This is the fixed core of a quadcopter's outrunner motor: it carries the stator and the shaft's two ball bearings, 4 x 12 x 4 mm, and stands on a flat arm. Heights count from the arm's top. Four M3 screws on a 19 mm circle, at 45° to the arm's length, rise 3 mm above it. The stator, with a 14 mm bore, sits from 7 to 14 mm, and its winding hangs down to 5 mm. The shaft needs its bearings' outer faces at 2.2 and 14 mm, and its end fittings, 8 mm across, pass down through the base. The spinning ring, 33.4 mm across, ends at 4.6 mm. Three 2.2 mm wires arrive side by side along the arm. Loads are 25 N of thrust and 0.38 N·m at 21,500 rpm, with knocks on the shaft. The winding needs air. 20,000 a year.

Both bearings must be in line, so the part is turned from 7075-T6 bar and then milled. Their seats are bored to 11.99 mm, JS6, on either side of a 10.4 mm shoulder that takes thrust and knocks. Outside, the tube is 13.96 mm for a bonded stator, which leaves a wall of 1.0 mm; that thinness is why I use the strong alloy. A ledge at 7 mm sets the stator's height. The torque loads the glue by only 380/(7 × 308) = 0.18 MPa.

The flange ends at 3.6 mm, 1.0 mm under the spinning ring, and its tapped holes take the full 3 mm of screw. The foot is 26 mm across and the rim above it starts 2.2 mm up. Three 5 mm vents break through the foot's side, so air enters under the rim although the arm closes them below. A notch 7.4 mm wide lets in the wires.

The part in CadQuery (millimetres):

```python
"""Motor base."""

import math
import cadquery as cq

MOTOR_PCD = 19
MOTOR_D = 33.4
FOOT_D, FOOT_H, FLANGE_TOP = 26, 2.2, 3.6
VENT_D, VENT_R, WIRE_NOTCH_W, WIRE_NOTCH_R = 5, 11.5, 7.4, 8.5
BEARING_D = 12
BEARING_W = 4
BEARING_SHOULDER_D = 10.4
STATOR_BORE = 14
STATOR_H = 7
Z_STATOR = 7
STATOR_SEAT_D = 15.6
TUBE_TOP = Z_STATOR + STATOR_H
Z_BEARINGS = (FOOT_H, TUBE_TOP - BEARING_W)
GLUE_PLAY = 0.04
LEAD_IN = 0.3
SEAT_PRESS = 0.01


def section(points):
    """A half section through (radius, height), to be revolved about z."""
    return cq.Workplane("XZ").polyline(points).close()


def left_right(points):
    return [(side * x, y) for x, y in points for side in (1, -1)]


def square(pitch, y=0):
    return left_right([(pitch / 2, y - pitch / 2), (pitch / 2, y + pitch / 2)])


MOTOR_SCREWS = square(MOTOR_PCD / math.sqrt(2))
VENTS = [(VENT_R, 0), (0, VENT_R), (0, -VENT_R)]
TUBE_D = STATOR_BORE - GLUE_PLAY
BEARING_SEAT_D = BEARING_D - SEAT_PRESS

seat, c = BEARING_SEAT_D / 2, LEAD_IN
lower, upper = Z_BEARINGS[0] + BEARING_W, Z_BEARINGS[1]
base = section([(seat + c, 0), (FOOT_D / 2, 0), (FOOT_D / 2, FOOT_H), (MOTOR_D / 2, FOOT_H), (MOTOR_D / 2, FLANGE_TOP), (STATOR_SEAT_D / 2, FLANGE_TOP),
                (STATOR_SEAT_D / 2, Z_STATOR), (TUBE_D / 2, Z_STATOR), (TUBE_D / 2, TUBE_TOP - c), (TUBE_D / 2 - c, TUBE_TOP), (seat + c, TUBE_TOP), (seat, TUBE_TOP - c),
                (seat, upper), (BEARING_SHOULDER_D / 2, upper), (BEARING_SHOULDER_D / 2, lower), (seat, lower), (seat, c)]).revolve(360, (0, 0, 0), (0, 1, 0))

wire_notch = (
    cq.Workplane("XY")
    .box(MOTOR_D / 2, WIRE_NOTCH_W, FLANGE_TOP, centered=(True, True, False))
    .edges("|Z").fillet(2.1)
    .translate((-WIRE_NOTCH_R - MOTOR_D / 4, 0, 0))
)
vents = cq.Workplane("XY").pushPoints(VENTS).circle(VENT_D / 2).extrude(FLANGE_TOP)
screws = cq.Workplane("XY").pushPoints(MOTOR_SCREWS).circle(3 / 2).extrude(FLANGE_TOP)

result = base.cut(wire_notch).cut(vents).cut(screws)
```
